We need the piston, with its rod, for the lock of a robot tool changer. It drives a steel cam both ways through 15 mm at up to 0.7 MPa, which is 4.45 kN downward.

Heights are above the mating face, with the piston at its lower stop. The bore is 90 mm. The lower stop is a flat steel face at 13 mm, with a 25 mm guide hole through it, in which an O-ring seals the rod; the upper stop comes at 37.5 mm. Air enters through the bore's wall below 15.2 mm and above 34.5 mm, and the seal, an 84 × 3.5 O-ring, must never cross either hole.

The cam has a 25 mm socket, 6.5 mm deep, with its floor at -15.5 mm, and is guided in its own bore. An M10 screw comes up through it, 16.8 mm past that floor, and is tightened from below with the cylinder's top open. A ring magnet, 89 × 82 × 2 mm, must lie with its underside at 20.5 mm.

Rod and head are one piece of 7075, turned in one chucking so that seal groove and rod run true to each other. Hard anodising protects the running surfaces.

The head is 89.6 mm in diameter, 0.2 mm clear of the bore all round. Rod and cam do the guiding, so only the seal touches the wall. The seal groove runs from 14.8 to 19.5 mm, which keeps the O-ring's line of contact between the two air holes at both ends of the stroke. Its 84.2 mm floor squeezes the cord by 0.6 mm.

A 36 mm boss, 0.5 mm high, meets the lower stop. The gap round it lets air act on the face at once. The 24.92 mm rod pushes the cam on its end face, at about 13 MPa, and is threaded M10, 19.5 mm deep.

On top, a 2 mm step centres the magnet. Two 6 mm holes on a 44 mm circle take a pin spanner, which holds the piston while the cam's screw is tightened.

The part in build123d (millimetres):

```python
"""Piston."""

from math import cos, radians, sin
from build123d import *

PITCH = {3: 0.5, 4: 0.7, 6: 1, 10: 1.5}
EDGE = 0.5
BORE = 90
DOME_Z = 13
PISTON_PLAY, PISTON_Z, PISTON_T, PISTON_STOP_D = 0.4, 13.5, 9, 36  # only its seal touches the bore: rod and cam are guided in their own bores
PISTON_GROOVE_D = 84.2
PISTON_GROOVE_Z = 14.8
PISTON_GROOVE_W = 4.7
MAGNET_BORE = 82
MAGNET_T = 2
SPANNER_CIRCLE, SPANNER_D, SPANNER_DEPTH = 44, 6, 4
ROD_D, ROD_PLAY, ROD_THREAD = 25, 0.08, 19.5  # the coatings on the rod and on the steel round it take 0.035 of this play
PISTON_TOP = PISTON_Z + PISTON_T
MAGNET_Z = PISTON_TOP - MAGNET_T
CAM_TOP = -9
CAM_SPIGOT = 6.5


def circle(d, count, first=0):
    return [(d / 2 * cos(radians(first + 360 * k / count)), d / 2 * sin(radians(first + 360 * k / count))) for k in range(count)]


def level(z, out):
    """A face at height z that looks up (1) or down (-1)."""
    return Plane((0, 0, z), x_dir=(1, 0, 0), z_dir=(0, 0, out))


def on(plane, points):
    return Locations(*[plane * Pos(*point) for point in points])


def sunk(d, depth):
    Cylinder(d / 2, depth, align=(Align.CENTER, Align.CENTER, Align.MAX), mode=Mode.SUBTRACT)


def tapped(d, depth):
    """A blind metric thread, drilled three pitches deeper."""
    sunk(d, depth)
    sunk(round(d - PITCH[d], 1), depth + 3 * PITCH[d])


def turned(profile, mode=Mode.ADD):
    """Revolves a list of (r, z) about the z axis."""
    with BuildSketch(Plane.XZ) as sketch:
        Polygon(*profile, align=None)
    revolve(sketch.sketch, Axis.Z, mode=mode)


def groove(inner_d, outer_d, z, width):
    turned([(inner_d / 2, z), (outer_d / 2, z), (outer_d / 2, z + width), (inner_d / 2, z + width)], Mode.SUBTRACT)


ROD_Z = CAM_TOP - CAM_SPIGOT
ROD_R, PISTON_R = (ROD_D - ROD_PLAY) / 2, (BORE - PISTON_PLAY) / 2
PISTON_OUTSIDE = [
    (ROD_R - 0.6, ROD_Z), (ROD_R, ROD_Z + 1), (ROD_R, DOME_Z), (PISTON_STOP_D / 2, DOME_Z), (PISTON_STOP_D / 2 + EDGE, PISTON_Z),
    (PISTON_R - 0.4, PISTON_Z), (PISTON_R, PISTON_Z + 0.6), (PISTON_R, MAGNET_Z),
]
MAGNET_SEAT_R = MAGNET_BORE / 2 - 0.05
PISTON_CROWN = [(MAGNET_SEAT_R - EDGE, PISTON_TOP), (MAGNET_SEAT_R, PISTON_TOP - EDGE), (MAGNET_SEAT_R, MAGNET_Z)]

with BuildPart() as part:
    turned([(0, ROD_Z), *PISTON_OUTSIDE, *PISTON_CROWN[::-1], (0, PISTON_TOP)])
    groove(PISTON_GROOVE_D, BORE, PISTON_GROOVE_Z, PISTON_GROOVE_W)
    with on(level(ROD_Z, -1), [(0, 0)]):
        tapped(10, ROD_THREAD)
    with on(level(PISTON_TOP, 1), circle(SPANNER_CIRCLE, 2)):
        sunk(SPANNER_D, SPANNER_DEPTH)

result = part.part
```
